On a spraying drone's folding arm, a collar holds the pin that the latch closes on, and the switch that proves it is closed.

Needed: 12,000 a year.
Datum: the axis of the 50 mm carbon arm tube, with x = 0 at the latch pin and x running outward; y toward the latch, z across.
- The latch pin, 4 mm across and 45 mm long, lies along z at y = 31.5.
- The lever that rests on it is 23 mm wide. A hook reaches round it, nearly to the tube, and sweeps as far as x = 11.5.
- The tube slants 3.6° to the latch, so at the pin the middle of lever and hook lies 5.6 mm to one side of z = 0: one way on left arms, the other way on right ones. The same collar serves both.
- The switch is an M6 threaded reed switch, 15 mm long. It points at the tube's axis at x = 20, through a 6.1 mm hole in the tube. It answers to a magnet at x = 20.3, y = 40.5, whose middle lies 6.8 mm to the same side as the lever.
- A tug on the locked lever pulls the pin away from the tube, along y, with 100 N.
- Rain, dust, crop chemicals.

The switch must see a magnet through or past this part, so it can't be steel. Glass-filled nylon is clear of that, and one moulding gives ring, ears and switch pad.

The ring starts at x = 12, just beyond the hook's sweep, and is 15 mm long with a 3 mm wall. From it two ears reach back beside the lever to the pin. Their inner faces are almost 37 mm apart. As the lever lies 5.6 mm off the middle, that leaves it just over 1 mm on one side and about 12 mm on the other. Either side can be the near one, so neither ear may grow inward.

At 100 N the ear nearer the hook takes 64 N. It is weakest where it stands on the ring, on a foot 8 mm long and 4.2 mm thick whose middle is 16 mm from the pin. If that foot alone bears the load, it sees 64 × 16 / (4.2 × 8² / 6) = 23 MPa in bending and 2 MPa in tension, 25 MPa in all. Moist glass-filled nylon breaks at about 100 MPa.

A flat pad carries the switch's thread. Because the switch passes through the tube's hole, it also pegs the collar in place and stops it from turning, beside the adhesive in the bore.

The mould opens along the tube, so ring and ears draw together. The pin's hole runs across that direction, so it is drilled and reamed through both ears in one pass, slightly tight for the pin.

CAD program (FreeCAD, mm):

```python
"""Latch collar."""

import math
import FreeCAD as App
import Part
from FreeCAD import Vector

DRAFT = 1
TUBE_D = 50
COLLAR_AT, COLLAR_L, COLLAR_D, STRIKER = 100.5, 15, 56, (88.5, 31.5)
SENSOR_AT = 108.5
SENSOR_D = 6
SENSOR_SEAT = 31


def tan(degrees):
    return math.tan(math.radians(degrees))


def outline(corners, x=0, inset=0):
    """A convex wire at x through corners (y, z), or (y, z, radius) where they are rounded, with its sides moved in by inset."""
    points, turns = [Vector(0, c[0], c[1]) for c in corners], []
    for k, p in enumerate(points):
        u = (points[k - 1] - p).normalize()
        v = (points[(k + 1) % len(points)] - p).normalize()
        angle = u.getAngle(v)
        half = angle / 2
        corner = p + (u + v) * (inset / math.sin(angle)) + Vector(x, 0, 0)
        if len(corners[k]) > 2:
            r = corners[k][2] - inset
            middle = corner + (u + v).normalize() * (r / math.sin(half) - r)
            turns.append((corner + u * (r / math.tan(half)), middle, corner + v * (r / math.tan(half))))
        else:
            turns.append((corner,))
    edges = []
    for a, b in zip(turns, turns[1:] + turns[:1]):
        if len(a) == 3:
            edges.append(Part.Arc(*a).toShape())
        edges.append(Part.LineSegment(a[-1], b[0]).toShape())
    return Part.Wire(edges)


def prism(corners, reach, draft):
    """The outline raised along x from 0 to reach; it narrows toward reach."""
    return Part.makeLoft([outline(corners), outline(corners, reach, abs(reach) * tan(draft))], True, True)


ALONG_X = Vector(1, 0, 0)
DOWN = Vector(0, 0, -1)
EAR_HALF = 22.5


def collar_moulding():
    """Its origin lies on the tube's axis, at the ring's inner end."""
    r = (COLLAR_D + 0.4) / 2
    ring = Part.makeCone(r, r - COLLAR_L * tan(DRAFT), COLLAR_L, Vector(0, 0, 0), ALONG_X)
    added = []
    for z in (-1, 1):
        ear = [(19, z * (EAR_HALF - 4.2)), (STRIKER[1] + 4.5, z * (EAR_HALF - 4.2), 1),
               (STRIKER[1] + 4.5, z * EAR_HALF, 1), (14.5, z * EAR_HALF)]
        added += [prism(ear, reach, 0.6) for reach in (STRIKER[0] - COLLAR_AT - 5, 8)]
    pad = [(26, -6, 1), (SENSOR_SEAT + 0.1, -6, 1), (SENSOR_SEAT + 0.1, 6, 1), (26, 6, 1)]
    added.append(prism(pad, COLLAR_L - 0.5, 0.6))  # pad of the latch sensor
    r = (TUBE_D + 0.1) / 2
    bore = Part.makeCone(r, r + COLLAR_L * tan(0.6), COLLAR_L, Vector(0, 0, 0), ALONG_X)
    return ring.multiFuse(added).removeSplitter().cut(bore).removeSplitter()


blank = collar_moulding()
holes = [
    Part.makeCylinder(3.93 / 2, 2 * EAR_HALF + 3, Vector(STRIKER[0] - COLLAR_AT, STRIKER[1], EAR_HALF + 1), DOWN),
    Part.makeCylinder(SENSOR_D / 2, 8, Vector(SENSOR_AT - COLLAR_AT, SENSOR_SEAT, 0), Vector(0, -1, 0)),
]

result = blank
for hole in holes:
    result = result.cut(hole)

Part.show(result)
```
